- Joins the long leg of an engine stand to its two cross tubes. One piece serves both places, so 8,000 a year for 4,000 stands.
- Cross tubes: 50 mm square, corner radius 6 mm. The bracket must seat on two adjoining faces.
- One face takes two M10 bolts, 116 mm apart, on the tube's centreline.
- The other face is welded: in front to the end of a 50 mm square tube, at the rear under a 60 mm square one. At the rear an upright M10 bolt also passes through this face, on the centreline of the cross tube.
- Front load: 2.1 kN up from the cross tube, plus up to 420 N·m of twist about the leg when one caster is off the floor.
- Garage damp and oil.

An angle does both jobs: a plate 150 mm long, laser cut and bent square on the brake. The inside radius is 5 mm, under the tube's 6, so both flanges lie flat. In 6 mm plate that bend calls for the bending grade S355MC.

The bolted flange is 50 mm wide, with 11 mm holes 31 mm from the heel: 6 of plate plus half the tube. The welded flange is 55 mm, enough for the end of a 50 mm tube, though the outside of the bend falls away from that tube's upper edge and the weld has to fill the gap. Its single 12.5 mm hole gives the upright bolt some room after welding.

Twist decides the thickness. 420 N·m over 116 mm is 3.6 kN, and with half the direct load one side sees about 4.7 kN. At 25 mm from the upright flange, on half the length, that is roughly 260 MPa against 355.

CAD program (CadQuery, mm):

```python
"""Bracket. Bent plate with its heel on the x axis; the bolted flange lies along +y, the welded one stands up.

In front it is fitted the other way up, heel on top; at the rear the welded flange lies flat on the cross tube.
"""

import cadquery as cq

TUBE = 50
SOCKET_HOLE = 12.5
BRACKET_L, BRACKET_W, BRACKET_H, BRACKET_T = 150, 50, 55, 6
BRACKET_R = 5  # inside the bend; under the tube's corner radius, so that both flanges seat
FRAME_PITCH = 116
FRAME_HOLE = 11
BRACKET_HOLE = BRACKET_T + TUBE / 2  # from the heel

section = [
    (0, 0),
    (BRACKET_W, 0),
    (BRACKET_W, BRACKET_T),
    (BRACKET_T, BRACKET_T),
    (BRACKET_T, BRACKET_H),
    (0, BRACKET_H),
]

angle = (
    cq.Workplane("YZ")
    .polyline(section)
    .close()
    .extrude(BRACKET_L / 2, both=True)
    .edges(cq.selectors.NearestToPointSelector((0, BRACKET_T, BRACKET_T)))
    .fillet(BRACKET_R)
    .edges(cq.selectors.NearestToPointSelector((0, 0, 0)))
    .fillet(BRACKET_R + BRACKET_T)
)
angle = (
    angle.copyWorkplane(cq.Workplane("XY", origin=(0, 0, BRACKET_T)))
    .pushPoints([(-FRAME_PITCH / 2, BRACKET_HOLE), (FRAME_PITCH / 2, BRACKET_HOLE)])
    .hole(FRAME_HOLE)
)
angle = (
    angle.copyWorkplane(cq.Workplane("XZ"))
    .pushPoints([(0, BRACKET_HOLE)])  # for the upright bolt at the rear
    .hole(SOCKET_HOLE)
)

result = angle
```
